The leg slides out of a trailer jack's housing and stands on a foot. A nut on its top end pushes it down. Datum: the leg's lower end.
- Outside diameter 50.8 mm, to fit standard castors. Housing bore 51.75 mm.
- A round key, 5 mm in diameter, is fixed in the housing with its axis 23.4 mm from the leg's axis. It must stop the leg turning under 31 N m over 356 mm of travel.
- The nut's flange sits at 500 mm. Its 46.3 mm spigot reaches 15 mm into the leg, with a ring groove 7 mm wide and 2 mm deep at mid-length. Flange and spigot are notched to match the leg's groove for the key, so the nut can't turn in the leg. The leg must hang from the nut when off the ground.
- The nut's 32 mm hub must fit inside.
- An M10 foot bolt crosses at 23 mm, square to the key's radius, and carries 13.3 kN.
- 100,000 a year, outdoors.

A lengthwise groove for the key is simplest to make before the tube is closed. So 2 mm S355MC strip is rolled with the groove in it, seam-welded, cut to 500 mm and drilled. This cold-forming grade takes the groove's 2 mm inside radii.

The groove is a V, 5.2 mm deep, with 60° flanks that clear the key by about 0.5 mm. Inside, it comes to 18.2 mm from the axis and clears the nut's hub by 2.2 mm.

The bolt holes are 10.5 mm and lie a quarter turn from the groove. Bearing pressure settles the wall: 13,300 / (2 × 2 × 10) = 333 MPa, against about 530 allowed.

Four dimples, staked into the nut's ring groove, touch both its edges and hold the leg up. They sit at 45° to the groove and bolt. Black zinc protects the surface.

The model, in CadQuery:

```python
"""Leg."""

from math import radians, sqrt, tan
import cadquery as cq

TUBE_D = 57.15  # 2 1/4 in, for the 2.29 in hole of an A-frame coupler
TUBE_Z, TUBE_L = 47, 488
TUBE_WALL = 2.7
CAP_FLAT = 43
CAP_SLOPE = 13
LEG_D = 50.8  # 2 in, for standard feet and castors
LEG_Z = 10  # its end clears the foot's floor, so that the foot can swivel
LEG_WALL = 2
GROOVE_DEPTH, GROOVE_W, GROOVE_ANGLE, GROOVE_R = 5.2, 3.2, 60, 2  # V groove for the key
DIMPLE_R, DIMPLES = 4.5, 4  # staked into the lift nut's ring groove
SPIGOT_L = 15
NUT_PLAY = 0.25
FLANGE_T = 5
STAKE_W = 7
THRUST_T = 6
BEARING_H = 9
FOOT_BOLT_Z, FOOT_HOLE = 33, 10.5
CAP_Z = TUBE_Z + TUBE_L + round(((TUBE_D - CAP_FLAT) / 2 - TUBE_WALL) * tan(radians(CAP_SLOPE)), 1)
BEARING_Z = CAP_Z - THRUST_T - BEARING_H
SHOULDER_Z = BEARING_Z - THRUST_T
LEG_L = SHOULDER_Z - FLANGE_T - LEG_Z
SPIGOT_D = LEG_D - 2 * (LEG_WALL + NUT_PLAY)


def leg_bar(inset=0):
    """A solid bar of the leg's section with its groove toward +y, inset from the outer skin."""
    floor, flare = LEG_D / 2 - GROOVE_DEPTH - inset, GROOVE_DEPTH / tan(radians(GROOVE_ANGLE))
    half = GROOVE_W / 2 + inset * tan(radians(GROOVE_ANGLE / 2))
    bottom = [(-half, floor), (half, floor)]
    # the V runs on to twice its depth, clear of the skin
    mouth = [(half + 2 * flare, floor + 2 * GROOVE_DEPTH), (-half - 2 * flare, floor + 2 * GROOVE_DEPTH)]
    groove = cq.Workplane("XY").polyline(bottom + mouth).close().extrude(LEG_L)
    return (
        cq.Workplane("XY")
        .circle(LEG_D / 2 - inset)
        .extrude(LEG_L)
        .cut(groove)
        .edges("|Z")
        .edges(">>Y[-2]")
        .fillet(GROOVE_R + inset)
        .edges("|Z")
        .edges(">Y")
        .fillet(GROOVE_R + LEG_WALL - inset)
    )


def leg_tube():
    foot_hole = (
        cq.Workplane("YZ", origin=(0, 0, FOOT_BOLT_Z - LEG_Z))
        .circle(FOOT_HOLE / 2)
        .extrude(LEG_D, both=True)
    )
    return leg_bar().cut(leg_bar(LEG_WALL)).cut(foot_hole)


centre = SPIGOT_D / 2 + sqrt(DIMPLE_R**2 - (STAKE_W / 2) ** 2)  # each dimple bears on both edges of the nut's ring groove


def dimples(radius):
    return (
        cq.Workplane("XY", origin=(0, 0, LEG_L - SPIGOT_L / 2))
        .polarArray(centre, 45, 360, DIMPLES)
        .sphere(radius)
    )


bumps = dimples(DIMPLE_R).intersect(cq.Workplane("XY").circle((LEG_D - LEG_WALL) / 2).extrude(LEG_L))
leg = leg_tube().union(bumps).cut(dimples(DIMPLE_R - LEG_WALL))

result = leg
```
